A robot's forearm, a printed nylon tube, needs a metal end that bolts to the robot's ISO 9409-1-50-4-M6 face: four M6 on a 50 mm circle from 45°, a 31.5 mm centring recess, and a 6 mm dowel on the same circle at 270°. The tube is 100 mm across outside and has an 88.4 mm bore for its last 15 mm; six M4 screws enter it radially, 10 mm from its end, at 30° and every 60° on, through 10 mm metal sleeves whose inner ends lie flat at 43.7 mm from the axis. In the worst case 300 N across the arm and a moment of 12 N m act together, 295 mm from the robot's face, and 100 are needed a year.

The worst case is 300 N × 0.295 m + 12 N m = 100 N m, so the most loaded M6 bolt sees 2 × 100 N m / (4 × 25 mm) = 2 kN. Aluminium 6061 is enough, and a round part like this is turned, then drilled and milled.

An 88 mm spigot, 15 mm long, fills the tube's bore, and the tube's end stands on a 100 mm shoulder. The bolts go in from the spigot side, so the flange is fixed to the robot before the tube slides on. Their heads sit on a 4 mm web.

Each sleeve gets a flat 0.3 mm deep, because a flat end on a round spigot would touch only along a line. The wall behind it is 4.7 mm, which gives the M4 thread more than six turns. Between the threads, pockets thin the wall to 1.75 mm to save weight. The dowel is pressed into this flange and slips into the robot.

The part in build123d (millimetres):

```python
"""Root flange. Bolted to the robot first; the forearm then slides over its spigot and is screwed on from outside."""

from math import cos, radians, sin
from build123d import *

CLEARANCE = {2: 2.4, 2.5: 2.9, 3: 3.4, 4: 4.5, 6: 6.6}
PRESS = 0.02
SLIP = 0.04
LEAD_IN = 0.3
FOREARM_ROWS = [
    (38, 32.5, -32.5, 32.5, 2), (47, 32.5, -32.5, 32.5, 2), (58, 32.5, -32.5, 32, 2), (80, 32.5, -34, 31.5, 2.2),
    (102, 34.5, -35, 36, 2.5), (120, 36.5, -35.5, 44, 2.7), (136, 38, -36, 54, 2.8), (150, 39, -36.5, 56, 2.8),
    (172, 40.5, -37.5, 54, 2.8), (200, 42, -39, 51.5, 2.8), (230, 44, -42, 49, 2.7),
    (262, 47, -47, 49, 2.3), (290, 50, -50, 50, 2),  # the root's last rows
]
ROOT_D = 2 * FOREARM_ROWS[-1][1]
ROOT_T = 5
ROOT_WEB = 4
ROOT_SPIGOT_D = 88
ROOT_SPIGOT_BORE = 78
ROOT_SPIGOT_L = 15
ROOT_SCREW_EDGE = 10
SLEEVE_FLAT = 0.3
ROOT_SCALLOP = (36, 12.5, 30)  # radius, width and angle of the pockets between the spigot's threads
ROOT_FACE = dict(circle=50, centring=31.5, spigot=4, bore=24)  # ISO 9409-1-50-4-M6
ROOT_SCREW_ANGLES = range(30, 360, 60)
TOOL_FACE = dict(circle=40, centring=25, spigot=4, dowel=6)  # ISO 9409-1-40-4-M6


def outline(corners):
    """A face through corners (u, v) or (u, v, radius)."""
    face = Face(Wire.make_polygon([c[:2] for c in corners]))
    if face.normal_at().Z < 0:
        return outline(corners[::-1])
    for u, v, *radius in corners:
        if radius and radius[0]:
            face = face.fillet_2d(radius[0], [face.vertices().sort_by_distance((u, v, 0))[0]])
    return face


def span(u0, u1, v0, v1, radius=0):
    return [(u0, v0, radius), (u1, v0, radius), (u1, v1, radius), (u0, v1, radius)]


def polar(radius, angle):
    return radius * cos(radians(angle)), radius * sin(radians(angle))


def circle_of(radius, count, start=0):
    return [polar(radius, start + 360 * k / count) for k in range(count)]


def facing(origin, z_dir, x_dir=None):
    """A place whose z points along z_dir."""
    return Plane(origin, x_dir=x_dir, z_dir=z_dir).location


def radial(radius, angle, z):
    """A place on a round piece's rim, looking outward."""
    return facing((*polar(radius, angle), z), (*polar(1, angle), 0))


def turned(profile):
    """The half section of a turned piece from (diameter, z) or (diameter, z, chamfer)."""
    face = outline([(d / 2, z) for d, z, *_ in profile])
    for d, z, *edge in profile:
        if edge:
            face = face.chamfer_2d(edge[0], edge[0], [face.vertices().sort_by_distance((d / 2, z, 0))[0]])
    return Plane.XZ * face


ROOT_FLOOR = ROOT_T - ROOT_WEB
ROOT_PROFILE = [(ROOT_FACE["bore"], ROOT_FLOOR, LEAD_IN), (ROOT_SPIGOT_BORE, ROOT_FLOOR), (ROOT_SPIGOT_BORE, -ROOT_SPIGOT_L, LEAD_IN),
                (ROOT_SPIGOT_D, -ROOT_SPIGOT_L, 1), (ROOT_SPIGOT_D, 0), (ROOT_D, 0, LEAD_IN), (ROOT_D, ROOT_T, 1), (ROOT_FACE["centring"] - SLIP, ROOT_T),
                (ROOT_FACE["centring"] - SLIP, ROOT_T + ROOT_FACE["spigot"], 0.5), (ROOT_FACE["bore"], ROOT_T + ROOT_FACE["spigot"], LEAD_IN)]
ROOT_HOLES, ROOT_DOWEL = circle_of(ROOT_FACE["circle"] / 2, 4, 45), polar(ROOT_FACE["circle"] / 2, 270)
ROOT_THREADS = [radial(ROOT_SPIGOT_D / 2, a, -ROOT_SCREW_EDGE) for a in ROOT_SCREW_ANGLES]


def sleeve_flats(d, angles):
    """What the flats take off a spigot of that diameter."""
    return [Rot(0, 0, a) * outline(span(d / 2 - SLEEVE_FLAT, d / 2 + 1, -8, 8)) for a in angles]


with BuildPart() as flange:
    revolve(turned(ROOT_PROFILE), Axis.Z)
    with Locations(*ROOT_HOLES):
        Hole(CLEARANCE[6] / 2)
    with Locations(ROOT_DOWEL):
        Hole((TOOL_FACE["dowel"] - PRESS) / 2)
    with BuildSketch():
        add(sleeve_flats(ROOT_SPIGOT_D, ROOT_SCREW_ANGLES))
        with PolarLocations(0, len(ROOT_SCREW_ANGLES)):
            SlotArc(Edge.make_three_point_arc(*[polar(ROOT_SCALLOP[0], k * ROOT_SCALLOP[2] / 2) for k in (-1, 0, 1)]), ROOT_SCALLOP[1])
    extrude(amount=-ROOT_SPIGOT_L, mode=Mode.SUBTRACT)
    with Locations(*ROOT_THREADS):
        Hole(2, 8)  # M4

result = flange.part
```
